In the back of a small loudspeaker cube, the electronics must be shut off from the air behind the driver; otherwise air would whistle through the holes for keys and sockets. Design the partition.

Datum: the middle of the cube's rear face, seen from behind, z outward, in mm. The cube's opening is 86 × 80 with 12 corners. Round it, a seat at z = −7 takes four M3 screws at (±45, ±42), and a foam gasket, 3.5 wide, needs pressing down to that level. The rear panel, 100 × 94 with 7 corners, closes on your part at z = −5. Board, plugs and wire bends need 80 × 74 of room, with 9 corners, down to z = −37. The driver's back is at z = −68.7.

Two loudspeaker leads, 1.3 thick, pass at (−25, 25) through a rubber disc, 12 across and 1.5 thick, which is glued to your part. Only sound pressure loads it. 50 a year.

A one-piece tub with a flange does the job: the tub parts the two spaces, and the flange is clamped between panel and cube by screws that are there anyway. I print it in PA12 powder, unpainted because it is out of sight.

The tub is 85.4 × 79.4 mm outside, 0.3 mm a side clear of the opening, with 2 mm walls. That leaves 81.4 × 75.4 mm inside. Its inner floor is at z = −38, beyond the wire bends, and its underside at −40 stays 28.7 mm from the driver. A chamfer on the lower edge leads it into the opening.

The flange is 2 mm thick and matches the panel's outline. It bears hard on the cube's seat, so the gasket's squeeze does not depend on how tight the screws are. The leads pass a 6 mm hole, and a shallow recess, 12.4 mm wide, centres the rubber disc.

CAD program (CadQuery, mm):

```python
"""Board bay."""

import cadquery as cq

SIDES = (1, -1)
GAP = 0.2  # a side, round what lies in a printed seat
LEAD_IN = 0.5
MACHINE = {3: (2.5, 3.4, 5.6, 2.4), 4: (3.3, 4.5, 8, 3.1)}  # tap drill, clearance, head, head height
COVER_DISH = (2, 6)
WINDOW_W, WINDOW_H, WINDOW_R = 86, 80, 12  # the driver goes in through the back
PANEL_W, PANEL_H, PANEL_R, PANEL_T, PANEL_PLAY, PANEL_PITCH = 100, 94, 7, 3, 0.3, (90, 84)  # four screws draw the rear panel and the bay's flange down on a hard seat
BAY_DEEP, BAY_WALL = 38, 2  # a shut tub parts the board and the holes for keys, lamps and sockets from the loudspeaker's air
LEAD_AT = (-25, 25)
LEAD_HOLE = 6
SEAL_D = 12
SEAL_SUNK = 0.6
PANEL_SCREWS = [(x * PANEL_PITCH[0] / 2, y * PANEL_PITCH[1] / 2) for x in SIDES for y in SIDES]
COVER_BACK = -COVER_DISH[0] - PANEL_T
SEAT = COVER_BACK - BAY_WALL


def window(grow=0):
    """Width, height and corner radius of the cube's rear opening, grown all round."""
    return WINDOW_W + 2 * grow, WINDOW_H + 2 * grow, WINDOW_R + grow


def rounded(width, height, radius):
    """A rectangle with rounded corners."""
    return cq.Sketch().rect(width, height).vertices().fillet(radius)


tub = (
    cq.Workplane("XY", origin=(0, 0, SEAT))
    .placeSketch(rounded(*window(-PANEL_PLAY)))
    .extrude(-(SEAT + BAY_DEEP + BAY_WALL))
    .faces("<Z")
    .edges()
    .chamfer(2 * LEAD_IN)
)
flange = (
    cq.Workplane("XY", origin=(0, 0, SEAT))
    .placeSketch(rounded(PANEL_W, PANEL_H, PANEL_R))
    .extrude(BAY_WALL)
    .faces(">Z")
    .workplane(origin=(0, 0, 0))
    .pushPoints(PANEL_SCREWS)
    .hole(MACHINE[3][1] + 2 * GAP)
)
pocket = cq.Workplane("XY").placeSketch(rounded(*window(-PANEL_PLAY - BAY_WALL))).extrude(-BAY_DEEP)

bay = (
    tub.union(flange)
    .cut(pocket)
    .copyWorkplane(cq.Workplane("XY", origin=(*LEAD_AT, -BAY_DEEP)))
    .cboreHole(LEAD_HOLE, SEAL_D + 2 * GAP, SEAL_SUNK, BAY_WALL)
)

result = bay
```
